Rental staff pull a robot's side panels off by hand, without tools, many times in a unit's life; each panel is held by two of these parts, 480 a year in all. The panel is a curved plastic cover with an inner radius of 96 mm about the robot's axis. Behind its middle stands an upright aluminium profile, 40 to 60 mm from the axis and 20 mm to each side of the centre line. Both of its side faces have a slot, 6.2 mm wide, centred 50 mm from the axis. The part must set the panel's distance from the profile, hold it against rattling and casual pulling, and release at a finger's pull. It may be up to 17 mm high, as other ribs lie above or below.

The slots on both sides of the profile invite a clip that straddles it. A curved base, 2.5 mm thick and 70 mm wide, is bonded inside the panel, and two arms reach past the profile to its slots.

- **Arms:** 4 mm thick and 16 mm high, free over about 38 mm. A barb stands 0.8 mm inside the line of the profile's side face, so an arm bends by 0.8 mm as it goes on or off. The strain is 1.5 × 4 × 0.8 / 38² = 0.33 %, which PA12 bears again and again.
- **Barbs:** a long ramp in front eases fitting, and a 45° back lets a firm pull release them.
- **Shoulders:** two steps stand on the profile's front face, so a knock on the panel goes into the frame and not onto the barbs.
- **Play:** a clip with easy gaps would let the panel rattle: 0.1 mm between the barbs' backs and the slots' edges and 0.3 mm before the shoulders leave it loose by 0.4 mm in and out. So the shoulders touch the profile, and the barbs' backs, with the arms free, reach 0.4 mm past the slots' edges. On their 45° slope each arm stays bent by 0.4 mm and draws the panel against the shoulders. The lasting strain is half of that above, 0.17 %. PA12 may lose about half of the draw under it over the years, but no gap opens.

It is printed lying flat, so that the arms run along the layers. Across them they would snap.

CAD program (build123d, mm):

```python
"""Panel clip."""

from functools import cache
from build123d import *

BOND = 0.2  # glue line
WALL = 3
COLUMN_R = 99
LINING_R = COLUMN_R - WALL - BOND
COVER = 2.5
MAST_X = 50
MAST_CELL = 20
MAST_SLOT = [(3.1, -1), (3.1, 1.8), (5.5, 1.8), (5.5, 3.4), (2.8, 6.1)]  # half width, depth
MAST_FACE = MAST_X + MAST_CELL / 2
CLIP_H = 16
CLIP_T = 4
CLIP_BARB = 0.8


@cache
def make_panel_clip():
    # bonded in a side panel; its two arms, drawn free, stay bent by 0.4 in the mast's slots, and so hold their shoulders on the mast's face
    arm, barb, catch, seat = MAST_CELL + 0.2, MAST_CELL - CLIP_BARB, MAST_X + MAST_SLOT[0][0], MAST_FACE
    with BuildPart() as part:
        with BuildSketch():
            Circle(LINING_R)
            Circle(LINING_R - COVER, mode=Mode.SUBTRACT)
            with Locations((LINING_R, 0)):
                Rectangle(LINING_R, 70, mode=Mode.INTERSECT)
            Polygon((LINING_R - 3.5, arm), (LINING_R - 3.5, arm + CLIP_T), (catch - 6, arm + CLIP_T), (catch - 6, arm + 0.6), (catch - 2, barb), (catch - 0.4, barb), (catch + 0.6, arm),
                    (seat, arm), (seat, arm - 4), (seat + 3, arm - 4), (seat + 7, arm), align=None)
            mirror(about=Plane.XZ)
        extrude(amount=CLIP_H / 2, both=True)
    return part.part


result = make_panel_clip()
```
